- Load-bearing shin of a humanoid's right leg; 40 a year.
- Datum: knee axis at the leg's middle plane; x outboard, y back, z up, leg straight.
- Knee: two tapered roller bearings, 20 × 42 × 15 mm, outer faces at x = ±30.
- Knee rod: its 12 mm wide eye is centred on x = 36.1, y = −11.4, z = 42.5. It turns on a 16 mm pin, 35 long, with up to 7.3 kN, through 135° of bend.
- Two ankle drives, 88 mm in diameter and 58.5 long behind their seats: one at x = 29.5, y = −12, z = −88, facing outboard; one at x = −22, y = −12, z = −181, facing inboard. Each has six M3 screws and two 3 mm dowels on an 82 circle; its main bearing, 66 mm in diameter, stands 3 mm out of the case and centres it.
- Their rods run down to the foot at x = ±31, y = 40, and pull or push with about 2.3 kN each at the drives' peak.
- Ankle: a cross 44 mm wide on z = −425, with 10 mm pins along x in bushes of 12 mm outside diameter.
- Two power leads pass the knee in front, in a guide on the hub and two clips below it, with one M3 screw each.
- A front and a back cover, each on two M3 screws, at z = −134 and z = −368.

Bearings, rod pin, drives and ankle must keep their places under load, so one milled piece of 7075-T6 holds them all.

The drives sit one above the other and face opposite ways. Their cups have 93 mm rings and lie 93 mm apart, so the rings just touch and share a wall.

The rod's 7.3 kN would bend an overhung pin. The lever is therefore a fork: a slot of 12.2 mm, with a 7.5 mm cheek outside. Half the force on that cheek gives 3,640 / (16 × 7.5) = 30 MPa. The fork's bridge stays on the side that the rod never sweeps.

Below the cups the shin narrows to an I-beam, 36 mm wide with a 4 mm web. The rods carry the ankle's moment past it, so it bears compression and the bending from the force across the ankle. At the knee's peak of 160 N m, with no moment at the ankle, that force is 160 / 0.425 = 376 N. At 171 mm above the ankle it makes 64 N m, and 64,000 / 8,700 = 7 MPa in the flanges.

At the foot, two lugs 10.8 mm thick stand 46 mm apart, which leaves 1 mm on each side of the cross for the bushes' flanges. Their outer rear edges are cut back where the rods lean in.

The part in build123d (millimetres):

```python
"""Right shin frame.

It is drawn as the left one, with x outboard, and mirrored at the end: in the result, outboard is -x."""

import math
from dataclasses import dataclass, replace
from functools import cache
from build123d import *

X, Y, Z = Vector(1, 0, 0), Vector(0, 1, 0), Vector(0, 0, 1)
FLAT, COS_30 = Plane.XY, math.cos(math.radians(30))
HIP_Z = 920
HIP_REACH = 79  # roll axis to yaw axis
SHIN = 425
CLEARANCE_HOLE = {2.5: 2.9, 3: 3.4, 4: 4.5, 5: 5.5, 6: 6.6, 8: 9}  # ISO 273, medium
COUNTERBORE = {2.5: 5.2, 3: 6.2, 4: 7.8, 5: 9.5, 6: 11}
PITCH = {2.5: 0.45, 3: 0.5, 4: 0.7, 5: 0.8, 6: 1, 8: 1.25}
PLAY = 0.05  # goes on the hole for a dowel, and twice on the bore for a pilot
LEAD_IN, REAMER_ROOM = 0.4, 1
SEAT_TIGHT = 0.015  # comes off the bore for a bearing, a bush or a dowel; twice for a dowel that nothing else holds
RELIEF = 0.2  # keeps the second of two faces from bearing


@dataclass(frozen=True)
class Actuator:
    """A cycloidal actuator along z. Its case seats on z = 0, its output looks up, its motor lies below."""

    name: str
    case: float  # outside diameter
    count: int  # screws in the case's circle and in the output's
    case_circle: float
    case_screw: tuple  # thread, length; class 12.9
    case_dowel: tuple  # diameter, length
    out_circle: float
    out_screw: float
    stator: tuple  # bore, outside, stack
    winding: float  # how far the end turns stand out
    main_bearing: tuple  # bore, outside, width
    cam_bearing: tuple  # its caged rollers run on the eccentric and in the disc
    crank_bearing: tuple
    roller_circle: float
    roller: float
    throw: float  # of the eccentrics
    pin_circle: float
    pin: float  # the carrier's pins
    sleeve: float  # turns on each pin, and rolls in the discs' windows
    boss: tuple  # diameter and top of the carrier's pilot for the flange
    mount: float  # thickness of the link's ring
    board: float  # diameter of the driver
    socket_mouth: float  # from the axis to the mouths of the driver's sockets
    terminal: float  # the stator's three phase pins
    motor: tuple  # rated and peak torque
    peak: float  # at the output; the driver's current limit sets it
    speed: float
    pilot: float = 3  # the main bearing stands so far out of the case, and centres it
    pinch: float = RELIEF  # the case stops so far short of the link
    root: float = 0.4  # radius at the foot of the carrier's lip, under the corner of the main bearing
    cap: float = 9  # height of the rear cap
    bay: float = 16  # half the width of its opening for the plugs
    sealed: bool = True  # the main bearing has seals of its own
    variant: str = ""
    own: tuple = ()  # the pieces in which a variant differs

    def piece(self, name):
        return f"{self.variant if name in self.own else self.name} {name}"

    @property
    def rated(self):
        return math.floor(self.motor[0] * LOBES * EFFICIENCY)

    @property
    def matched(self):
        """Its bearing seat is faced to suit bearing, roller ring and link, within 0.01."""
        return self.pinch < RELIEF

    @property
    def lip(self):
        """The shoulders under the main bearing."""
        return self.pilot - 0.5

    @property
    def carrier_top(self):
        return self.pilot - 1

    @property
    def pin_window(self):
        return self.sleeve + 2 * self.throw + WINDOW_PLAY

    @property
    def out(self):
        """The face of the output flange."""
        return self.mount + RUNNING_GAP

    @property
    def gear_top(self):
        return self.pilot - self.main_bearing[2] - self.lip

    @property
    def gear_foot(self):
        return self.gear_top - 2 * self.cam_bearing[2] - 4 * DISC_GAP

    @property
    def stack_top(self):
        return self.gear_foot - BULKHEAD - 0.5 - self.winding

    @property
    def stack_foot(self):
        return self.stack_top - self.stator[2]

    @property
    def housing_foot(self):
        return self.stack_foot - self.winding - 2.5

    @property
    def back(self):
        return self.housing_foot - self.cap

    @property
    def flange(self):
        """Diameter of the shoulders at the main bearing's inner ring."""
        return self.main_bearing[0] + round((self.main_bearing[1] - self.main_bearing[0]) / 4)

    @property
    def window(self):
        """Bore of the lips at the main bearing's outer ring."""
        return self.main_bearing[1] - 4

    @property
    def ring(self):
        """Outside diameter of the link's ring."""
        return self.case + 5

    @property
    def hub_seat(self):
        return self.crank_bearing[0] - 1

    @property
    def crank_collar(self):
        """Between the eccentrics; it centres the shim."""
        return math.ceil(self.cam_bearing[0] + 2 * self.throw) + 0.8

    @property
    def board_circle(self):
        return self.board - 7

    @property
    def winding_circle(self):
        return (self.stator[0] + self.stator[1]) / 2 - 1

    @property
    def phase_pins(self):
        """Where the winding's three pins enter the driver, as the driver sees them."""
        columns = [14 * k - 3.5 if self.board > 60 else 10 * k - 2.8 for k in (-1, 0, 1)]
        return [(x, math.sqrt(self.winding_circle**2 / 4 - x**2)) for x in columns]

    @property
    def probe_pins(self):
        """The thermistor's two pins."""
        x, y = polar(self.winding_circle / 2, PROBE_ANGLE)
        return [(x, y + way * PROBE_PITCH / 2) for way in (-1, 1)]

    @property
    def terminals(self):
        return (self.phase_pins, self.terminal), (self.probe_pins, PROBE_PIN)


ROLLERS = 30
LOBES = ROLLERS - 1  # the ratio
EFFICIENCY = 0.85  # with the gear room a third full of EP grease, NLGI 1
WINDOW_PLAY = 0.01
BULKHEAD = 3
DISC_GAP = 0.5
RUNNING_GAP = 1.5
OUTLET_X = 24.5
PROBE_PIN, PROBE_PITCH, PROBE_ANGLE = 0.6, 2.5, 157
MEDIUM = Actuator(
    "Medium", case=88, count=6, case_circle=82, case_screw=(3, 30), case_dowel=(3, 28), out_circle=36, out_screw=5,
    stator=(54, 76, 18), winding=3, main_bearing=(50, 66, 8), cam_bearing=(17, 24, 5), crank_bearing=(12, 28, 8),
    roller_circle=66, roller=4, throw=0.75, pin_circle=40, pin=7, sleeve=9, boss=(28, 5.5), mount=6.5,
    board=72, socket_mouth=33, terminal=1.5, motor=(1.8, 5.3), peak=90, speed=600,
)
OUTPUT_PIECES = ("bearing seat", "carrier", "output flange", "main bearing", "collar")
HIP_YAW = replace(MEDIUM, variant="Hip", own=OUTPUT_PIECES, main_bearing=(60, 76, 8), mount=7.5, pinch=0.01)


def polar(radius, degrees):
    return radius * math.cos(math.radians(degrees)), radius * math.sin(math.radians(degrees))


def belt_angle(a, b):
    """The angle at which a belt, laid anticlockwise, leaves one circle (u, v, radius) and meets the next."""
    return math.degrees(math.atan2(b[1] - a[1], b[0] - a[0]) - math.acos((a[2] - b[2]) / math.dist(a[:2], b[:2])))


def seat(at, out, plugs):
    """Where an actuator's case seats: its output looks along out, and its plugs along plugs."""
    return Plane(at, x_dir=Vector(out).cross(Vector(plugs)), z_dir=out)


def spots(way, *points):
    """Faces that take one screw each, which comes from that way."""
    return [Plane(at, z_dir=way) for at in points]


@dataclass(frozen=True)
class Collar:
    """A cup round an actuator's case, with a pad toward +y that a side plate bolts to."""

    holds: Actuator
    pad_y: float
    half: float
    depth: float
    screw: tuple  # thread, length, and the plate's thickness under the head
    screw_x: float
    rows: tuple
    plugs: tuple  # each way that the actuator's plugs may look

    @property
    def holes(self):
        return [(way * self.screw_x, z) for way in (1, -1) for z in self.rows]


CORNER = 6.5
CASE_ROOM = 0.6  # on the diameter, round an actuator
HIP_PLUGS = (0, -1, 0)
HIP_COLLAR = Collar(HIP_YAW, 46.5, 36, 50, (6, 16, 5.5), 29, (4, 18, 32), (HIP_PLUGS,))
HIP_TOP = 13  # the hip yaw flange, above the roll axis
TAIL_FOOT = HIP_Z - 17
HIP_BRACKET_TOP = 16
THIGH_BLOCK = -50
KNEE_HUB = 30
KNEE_BEARING = (20, 42, 15)
KNEE_CRANK = 44
KNEE_CRANK_ANGLE = 105
KNEE_PIN = polar(KNEE_CRANK, KNEE_CRANK_ANGLE)
ROD_BUSH = (16, 18, 12)
ROD_ROOM = 12.2
ROD_PIN = 35
KNEE_EYE, FORK_THROAT, FORK_CHEEK = 14, 16, 7.5
FORK = ROD_ROOM + FORK_CHEEK
LEVER_FORK, LEVER_ROOT = ((*KNEE_PIN, KNEE_EYE), (-35, 37, 10), (-37, 6, 10)), 8  # the cables pass over the hub beside it
PIN_WASHER_REACH = 12.2
ANKLE_DRIVE_Y = -12
ANKLE_SEATS = {"upper": seat((29.5, ANKLE_DRIVE_Y, -88), X, (0, -0.5, COS_30)), "lower": seat((-22, ANKLE_DRIVE_Y, -181), -X, (0, -0.5, COS_30))}
LUG_IN = 23
LUG_OUT = 33.8
LUG_RADIUS = 14
ANKLE_BUSH = (10, 12, 10)
KNEE_BOSS, SHIN_BEAM = 27, 18
ANKLE_CUPS = [(plane.origin.Y, plane.origin.Z, MEDIUM.ring / 2) for plane in ANKLE_SEATS.values()]
SHIN_FRONT_SPOTS = spots(-Y, (0, ANKLE_DRIVE_Y - MEDIUM.ring / 2, -134), (0, -LUG_RADIUS, -368))
SHIN_BACK_SPOTS = spots(Y, (0, ANKLE_DRIVE_Y + MEDIUM.ring / 2, -134), (0, LUG_RADIUS, -368))
TORSO_HALF, TORSO_PLATE = 64, 6
POWER_BOARD = (150, 72)
LOWER_OUTLETS = ("waist lean", "left hip", "left thigh", "left knee", "right knee", "right thigh", "right hip", "waist yaw")
POWER_OUTLETS = {
    **{name: (18 * (k - 3.5), -POWER_BOARD[1] / 2) for k, name in enumerate(LOWER_OUTLETS)},
    "left arm": (-POWER_BOARD[0] / 2, 6), "right arm": (POWER_BOARD[0] / 2, 6), "neck": (-66, POWER_BOARD[1] / 2),
}
HEAD_DECK_Z = 1596
CLIP_REACH = 9
CLIP_Z = 1156
SHOULDER_CLIP = (16, 63, 3.5)
COLLAR_EAR = (-53, 6)  # on the hip collar's rim, beside the plugs: y of its screw, and its thickness
BAY_LID_CLIPS = [(CLIP_REACH - x, -68) for x in (0, OUTLET_X)]
SHIN_NECK = Vector(0, *polar(1, belt_angle((0, 0, KNEE_BOSS), ANKLE_CUPS[0])))  # square to the front of the shin, under the knee's hub
KNEE_GUIDE = Plane(X * -10 + SHIN_NECK * KNEE_BOSS, x_dir=X, z_dir=SHIN_NECK)
GUIDE_PITCH = 8
GUIDE_SPOTS = spots(SHIN_NECK, KNEE_GUIDE.from_local_coords((0, -6)))
CLIPS = {
    "torso": [seat((-POWER_OUTLETS[name][0] - CLIP_REACH, TORSO_HALF + TORSO_PLATE, CLIP_Z), Y, X) for name in LOWER_OUTLETS],
    "nape": [seat((x, TORSO_HALF + TORSO_PLATE, z), Y, way) for x, z, way in ((38, 1423, -Z), (-14, 1412, X))],
    "head": [seat((-CLIP_REACH - 5, 40, HEAD_DECK_Z), -Z, X)],
    "shoulder": [seat(SHOULDER_CLIP, Y, X)],
    "tail": [seat((-CLIP_REACH, 79, TAIL_FOOT), -Z, X)],
    "lid": [seat((*at, 0), Z, -X) for at in BAY_LID_CLIPS],
    "collar": [seat((0, COLLAR_EAR[0], HIP_COLLAR.depth), Z, X)],
    "hip": [
        seat((HIP_REACH - 12, 34, HIP_TOP + HIP_BRACKET_TOP), Z, -X),
        *(seat((HIP_REACH - MEDIUM.flange / 2, y, HIP_TOP + HIP_BRACKET_TOP / 2), -X, Y) for y in (34, 52)),
    ],
    "thigh": [seat((x, THIGH_BLOCK, -222), -Y, -X) for x in (-17, 1)],
    "shin": [seat(KNEE_GUIDE.origin + X * way * (GUIDE_PITCH - CLIP_REACH) + X.cross(SHIN_NECK) * down, SHIN_NECK, X * way) for way, down in ((-1, 18), (1, 30))],
}


def bolt_circle(diameter, count, start=0, centre=(0, 0)):
    return [tuple(c + p for c, p in zip(centre, polar(diameter / 2, start + 360 * k / count))) for k in range(count)]


def case_holes(size, centre=(0, 0)):
    return bolt_circle(size.case_circle, size.count, 45 * (size.count == 4), centre)


def case_dowels(size):
    return bolt_circle(size.case_circle, 2, 90)


def side_plane(x):
    """A plane across x; its sketch axes are y and z."""
    return Plane.YZ.offset(x)


def front_plane(y):
    """A plane across y; its sketch axes are x and z, and it looks forward."""
    return Plane.XZ.offset(-y)


def discs(plane, diameter, places=((0, 0),), bore=0):
    with BuildSketch(plane, mode=Mode.PRIVATE) as sketch:
        with Locations(*places):
            Circle(diameter / 2)
            if bore:
                Circle(bore / 2, mode=Mode.SUBTRACT)
    return sketch.sketch


def outline(plane, points, radius=0):
    """A polygon with its corners rounded."""
    turning = sum(a[0] * b[1] - a[1] * b[0] for a, b in zip(points, [*points[1:], points[0]]))
    with BuildSketch(plane, mode=Mode.PRIVATE) as sketch:
        Polygon(*(points if turning > 0 else reversed(points)), align=None)
        if radius:
            fillet(sketch.vertices(), radius)
    return sketch.sketch


def oblong(plane, u0, u1, v0, v1, radius=0):
    return outline(plane, [(u0, v0), (u1, v0), (u1, v1), (u0, v1)], radius)


def lozenge(plane, *circles):
    """The outline of a belt laid anticlockwise round circles (u, v, radius)."""
    runs = []
    for a, b in zip(circles, circles[1:] + circles[:1]):
        angle = belt_angle(a, b)
        runs.append((angle, *(Vector(c[:2]) + polar(c[2], angle) for c in (a, b))))
    with BuildSketch(plane, mode=Mode.PRIVATE) as sketch:
        with BuildLine():
            for circle, before, run in zip(circles, runs[-1:] + runs, runs):
                middle = Vector(circle[:2]) + polar(circle[2], before[0] + (run[0] - before[0]) % 360 / 2)
                ThreePointArc(before[2], middle, run[1])
                Line(run[1], run[2])
        make_face()
    return sketch.sketch


def round_inside(sketch, radius):
    """Gives each inside corner of the sketch in hand the radius that a cutter leaves."""
    face, corners = sketch.face(), []
    for vertex in sketch.vertices():
        at = Vector(vertex)
        ways = [edge.tangent_at(end) * (1 - 2 * end) for edge in face.edges() for end in (0, 1) if (edge @ end - at).length < 1e-4]
        between = ways[0] + ways[1]
        if between.length > 0.02 and not face.is_inside(at + between.normalized() * 0.1):
            corners.append(vertex)
    if corners:
        fillet(corners, radius)


def merged(plane, radius, *sketches):
    """Sketches drawn on XY, joined with round inside corners and laid on the plane."""
    with BuildSketch(plane, mode=Mode.PRIVATE) as sketch:
        for one in sketches:
            add(one)
        round_inside(sketch, radius)
    return sketch.sketch


def cut(sketch, depth, both=False):
    extrude(sketch, amount=depth, both=both, mode=Mode.SUBTRACT)


def drill(plane, places, diameter, depth):
    cut(discs(plane, diameter, places), depth)


def counterbore(plane, places, thread, depth, sunk):
    """Clearance holes for cap screws whose heads lie so far below the plane."""
    drill(plane, places, CLEARANCE_HOLE[thread], depth)
    drill(plane, places, COUNTERBORE[thread], math.copysign(sunk, depth))


def tap(plane, places, thread, depth):
    """Blind threads, with the tap drill's hole three pitches deeper."""
    drill(plane, places, thread, depth)
    drill(plane, places, thread - PITCH[thread], depth + math.copysign(3 * PITCH[thread], depth))


def ream(plane, places, diameter, depth):
    """Blind dowel holes, with the drill's hole deeper than the reamer's."""
    drill(plane, places, diameter, depth)
    drill(plane, places, round(diameter - (0.2 if diameter < 8 else 0.3), 1), depth + math.copysign(REAMER_ROOM, depth))


def lead_in(plane, diameter):
    """Chamfers the mouth of a bore that goes in from the plane."""
    cone = Solid.make_cone(diameter / 2 + LEAD_IN, diameter / 2 - LEAD_IN, 2 * LEAD_IN, plane)
    add(cone, mode=Mode.SUBTRACT)


def case_mount(plane, size):
    """The window, the main bearing's pilot, the screw circle and the dowel holes for an actuator that seats on the plane."""
    drill(plane, [(0, 0)], size.window, size.mount)
    drill(plane, [(0, 0)], size.main_bearing[1] + 2 * PLAY, size.pilot)
    lead_in(plane, size.main_bearing[1] + 2 * PLAY)
    counterbore(plane.offset(size.mount), case_holes(size), size.case_screw[0], -size.mount, size.case_screw[0])
    drill(plane, case_dowels(size), size.case_dowel[0] + PLAY, size.mount)


def cover_threads(planes, wall=None):
    """M3 threads for covers: through a wall, or blind."""
    for plane in planes:
        if wall:
            drill(plane, [(0, 0)], 3, -wall)
        else:
            tap(plane, [(0, 0)], 3, -6.5)


def pin_washer(way):
    """Where the washer that keeps a pin is screwed to its fork."""
    return KNEE_PIN[0] + way * PIN_WASHER_REACH, KNEE_PIN[1]


def fork(plane, circles, way):
    """The bridge and the outer cheek of a fork that stands on the plane; the bridge lies that way along y."""
    throat = KNEE_PIN[0] + way * FORK_THROAT
    extrude(lozenge(plane, *circles), amount=FORK)
    cut(oblong(plane, throat, throat - 60 * way, -20, 80), ROD_ROOM)
    tap(plane.offset(FORK), [pin_washer(way)], 4, -FORK_CHEEK)


@cache
def make_left_shin_frame():
    """Knee hub and lever, two cups for the ankle actuators, an I-beam and the ankle's fork."""
    upper, lower = ANKLE_SEATS["upper"], ANKLE_SEATS["lower"]
    hub, fork_top, bore = (0, 0, KNEE_BOSS), 70 - SHIN, ROD_BUSH[0] - 2 * SEAT_TIGHT
    with BuildPart() as part:
        shapes = [lozenge(FLAT, hub, ANKLE_CUPS[0]), lozenge(FLAT, *ANKLE_CUPS)]
        shapes += [lozenge(FLAT, (ANKLE_DRIVE_Y, -205, 30), (0, fork_top + 5, LUG_RADIUS)), lozenge(FLAT, (0, fork_top + 5, LUG_RADIUS), (0, -SHIN, LUG_RADIUS))]
        extrude(merged(side_plane(lower.origin.X), 12, *shapes), amount=upper.origin.X - lower.origin.X)
        extrude(oblong(side_plane(0), -LUG_RADIUS, LUG_RADIUS, -SHIN, fork_top), amount=LUG_OUT, both=True)
        extrude(discs(side_plane(0), 2 * LUG_RADIUS, [(0, -SHIN)]), amount=LUG_OUT, both=True)
        for way in (1, -1):
            cut(oblong(side_plane(way * SHIN_BEAM), -80, 80, fork_top, -240), 20 * way)
            cut(lozenge(side_plane(2 * way), (-8, -254, 19), (-1, -338, 10)), 30 * way)
            cut(outline(side_plane(26.5 * way), [(8, fork_top), (30, fork_top), (30, -SHIN - 20), (11, -SHIN - 20)]), 10 * way)  # the rods lean in here
        extrude(discs(side_plane(0), 2 * KNEE_BOSS), amount=KNEE_HUB, both=True)
        lever = merged(side_plane(LEVER_ROOT), 12, lozenge(FLAT, hub, *LEVER_FORK), shapes[0])
        extrude(lever, amount=upper.origin.X - LEVER_ROOT)
        extrude(lozenge(side_plane(KNEE_HUB), hub, *LEVER_FORK), amount=upper.origin.X - KNEE_HUB)
        fork(side_plane(KNEE_HUB), LEVER_FORK, -1)
        drill(side_plane(KNEE_HUB), [(0, 0)], 2 * KNEE_BOSS - 1, FORK)  # the bearing goes in past the fork
        for plane in (upper, lower):
            extrude(discs(plane, MEDIUM.ring - 0.4), amount=MEDIUM.mount)
            drill(plane, [(0, 0)], MEDIUM.case + CASE_ROOM, -70)
            case_mount(plane, MEDIUM)
        cut(oblong(front_plane(30), -LUG_IN, LUG_IN, -SHIN - 40, 44 - SHIN, CORNER), 60)
        drill(side_plane(-KNEE_HUB), [(0, 0)], KNEE_BEARING[1] - 5, 2 * KNEE_HUB)
        for way in (1, -1):
            drill(side_plane(way * KNEE_HUB), [(0, 0)], KNEE_BEARING[1] - SEAT_TIGHT, -way * KNEE_BEARING[2])
            lead_in(Plane(X * way * KNEE_HUB, x_dir=Y, z_dir=X * -way), KNEE_BEARING[1] - SEAT_TIGHT)
        ream(side_plane(KNEE_HUB + FORK), [KNEE_PIN], bore, -ROD_PIN)
        lead_in(Plane((KNEE_HUB + FORK, *KNEE_PIN), z_dir=-X), bore)
        drill(side_plane(-LUG_OUT), [(0, -SHIN)], ANKLE_BUSH[1] - SEAT_TIGHT, 2 * LUG_OUT)
        cover_threads([*SHIN_FRONT_SPOTS, *SHIN_BACK_SPOTS, *GUIDE_SPOTS, *CLIPS["shin"]])
    return part.part


part = make_left_shin_frame()

with BuildPart() as piece:
    add(part.mirror(Plane.YZ))

result = piece.part
```
